This piece holds a 1.2 g camera in a robot's head and rocks it from 10° down to 25° up. With the tilt axis at mid-width as origin (x right, y back, z up), the camera body is 8.5 mm square, reaches from y −12.3 to −8, has its optical axis at z 2 and sends a flexible lead out underneath; on the right, a motor shaft of Ø3 with flats 2 mm apart reaches in from its shoulder at x 6 to x 1; on the left, a wall from x −7 to −9 has a Ø3.4 hole on the axis and a 2.6 mm wide curved slot at radius 5.5, ahead of it, whose ends stop the travel. From y −8.5 forward, the camera and its holder move in a notch in the eyes' board and mask, between x −5.8 and 5.8. The motor gives up to 11 mN·m, also against the stops, the air is at about 55 °C, and 10,000 are needed a year.

One ABS injection moulding does the work of bracket, coupling, pivot and stop. It draws straight along the tilt axis, so every wall, pin and bore runs that way.

The hub slides onto the shaft's flats. Small ribs in its bore are crushed by 0.1 mm a side, which takes out the play that would shake the picture. It is pressed home on the shaft's shoulder, and that fixes its position sideways.

A wall behind the camera seats it, and walls above and partly below leave 0.1 to 0.2 mm for glue. The gap underneath lets the flexible lead out.

On the left, a 3 mm pin turns in the wall's hole, and a collar ends at x −6.7, 0.3 mm from the wall. An end play of 0.5 mm would be too much: the side plate, at x −5.35, has only 0.45 mm to the notch's edge and would rub there first. With 0.3 mm the collar meets the wall while the plate is still 0.15 mm clear. The 2 mm peg runs in the slot. At full torque it sees 11 / 5.5 = 2 N about 2.7 mm from its root, or 5.3 / 0.785 = 7 MPa, which is low for ABS.

CAD program (build123d, mm):

```python
"""Camera cradle. Its origin is on the tilt axis. Its hub is pressed home on the shoulder of the motor's shaft."""

import math
from build123d import *

WALL = 2
DRAFT = 0.6
PILOT = 1.6
CRUSH, CRUSH_RIB, CRUSH_LEAD, FIT_CLEAR = 0.1, 0.8, 0.6, 0.15  # the crush is on each side, the clearance across the whole bore
TILT_MOTOR = dict(can=16, high=14, offset=4.5, pitch=22, ear=5.6, ear_t=0.6, hole=2.3, boss=6, boss_h=1, shaft=3, long=8, flats=2, flats_l=5, cover=9, cover_out=11)
CHEEK_X = 7
CHEEK_FACE = CHEEK_X + WALL
PIVOT_D = 3
END_PLAY = 0.3  # less than the side plate's 0.45 to the edge of the eyes' notch
PEG_D = 2
PEG_R = 5.5
CAMERA_W = 8.5
CAMERA_Y = (-12.3, -8)
CAMERA_RISE = 2
CRADLE_WALL, CRADLE_HUB, CRADLE_SIDE_X = 1.4, 5.6, -5.35


def turned(*corners):
    """A solid of revolution about z through (radius, height) corners; a third figure rounds its corner."""
    with BuildPart() as ring:
        with BuildSketch(Plane.XZ) as section:
            with BuildLine():
                Polyline(*[corner[:2] for corner in corners], close=True)
            make_face()
            for r, z, radius in (corner for corner in corners if len(corner) == 3):
                fillet(section.vertices().sort_by_distance((r, z))[0], radius)
        revolve(axis=Axis.Z)
    return ring.part


def taper(length):
    return abs(length) * math.tan(math.radians(DRAFT))


def boss(d, root, tip, at=(0, 0)):
    """An upright boss with draft, d across at its tip."""
    r = d / 2
    return Pos(*at) * turned((0, root), (r + taper(tip - root), root), (r, tip), (0, tip))


def rib(length, width, root, tip, at=(0, 0), turn=0):
    """An upright rib with draft, length by width at its tip."""
    grow = 2 * taper(tip - root)
    with BuildPart() as web:
        with BuildSketch(Plane.XY.offset(root)):
            Rectangle(length + grow, width + grow)
        with BuildSketch(Plane.XY.offset(tip)):
            Rectangle(length, width)
        loft(ruled=True)
    return Pos(*at) * Rot(0, 0, turn) * web.part


def peg(d, root, tip, at):
    """A locating pin with draft and a lead-in, d across at its root."""
    r = d / 2 - taper(tip - root)
    return Pos(*at) * turned((0, root), (d / 2, root), (r, tip - math.copysign(0.5, tip - root)), (r - 0.3, tip), (0, tip))


def crush_rib(root, tip, at):
    """An upright round rib, pointed at the end where the steel comes in."""
    r = CRUSH_RIB / 2
    return Pos(*at) * turned((0, root), (r, root), (r, tip - math.copysign(CRUSH_LEAD, tip - root)), (r / 4, tip), (0, tip))


def shaft_ribs(motor, root, tip):
    """Two ribs centre a bore on a stepper's shaft; a pair on each flat carries the torque without play."""
    x, y = (motor[size] / 2 - CRUSH + CRUSH_RIB / 2 for size in ("shaft", "flats"))
    apart = motor["shaft"] / 5
    return [crush_rib(root, tip, (side * u, v)) for side in (-1, 1) for u, v in ((x, 0), (apart, y), (apart, -y))]


def two_flats(motor, play=0):
    """The section of a stepper's shaft at its two flats."""
    with BuildSketch() as section:
        Circle((motor["shaft"] + play) / 2)
        Rectangle(motor["shaft"] + 1, motor["flats"] + play, mode=Mode.INTERSECT)
    return section.sketch


front, back = CAMERA_Y
inner, outer, side = CAMERA_W / 2 + 0.1, CAMERA_W / 2 + 0.1 + CRADLE_WALL, -CAMERA_W / 2
low, high = CAMERA_RISE - outer - 0.1, CAMERA_RISE + outer + 0.1
hub_end = CHEEK_FACE - TILT_MOTOR["long"] + TILT_MOTOR["flats_l"]
floor = hub_end - TILT_MOTOR["flats_l"] - 0.5
with BuildPart() as cradle:
    with BuildSketch(Plane.YZ.offset(CRADLE_SIDE_X)):
        Circle(CRADLE_HUB / 2 + 0.4)
        Polygon((front - 0.1, low), (back + 2, low), (0, -CRADLE_HUB / 2), (0, CRADLE_HUB / 2), (back + 2, high), (front - 0.1, high), align=None)
    extrude(amount=side - CRADLE_SIDE_X)
    walls = [((back + CRADLE_WALL / 2, CAMERA_RISE + 1.3), CRADLE_WALL, 2 * outer - 2.8),  # behind the camera
             (((front + back + CRADLE_WALL) / 2, CAMERA_RISE + (inner + outer) / 2), back + CRADLE_WALL - front - 0.2, CRADLE_WALL - 0.2),  # above it
             ((front + 1.4, CAMERA_RISE - (inner + outer) / 2), 2.6, CRADLE_WALL - 0.2),  # under it, leaving a gap for its flexible lead
             ((back / 2 - 0.5, 0), 5.5, CRADLE_WALL)]  # web to the hub
    add([Plane.YZ * rib(length, width, side, -side, at) for at, length, width in walls])
    add(Plane.YZ * boss(CRADLE_HUB, side, hub_end))
    with BuildSketch(Plane.YZ.offset(floor)):
        add(two_flats(TILT_MOTOR, FIT_CLEAR))
    extrude(amount=hub_end - floor, taper=-DRAFT, mode=Mode.SUBTRACT)
    add(Plane.YZ * boss(PILOT, floor, side), mode=Mode.SUBTRACT)  # cored on to the side plate
    chamfer(cradle.faces().sort_by(Axis.X)[-1].inner_wires()[0].edges(), 0.3)
    add([Plane.YZ * one_rib for one_rib in shaft_ribs(TILT_MOTOR, floor, hub_end - 0.4)])
    add(Plane.YZ * boss(PIVOT_D + 2, CRADLE_SIDE_X, -CHEEK_X + END_PLAY))  # thrust collar
    add([Plane.YZ * peg(d, CRADLE_SIDE_X, -CHEEK_FACE - 0.5, (y, 0)) for d, y in ((PIVOT_D, 0), (PEG_D, -PEG_R))])

result = cradle.part
```
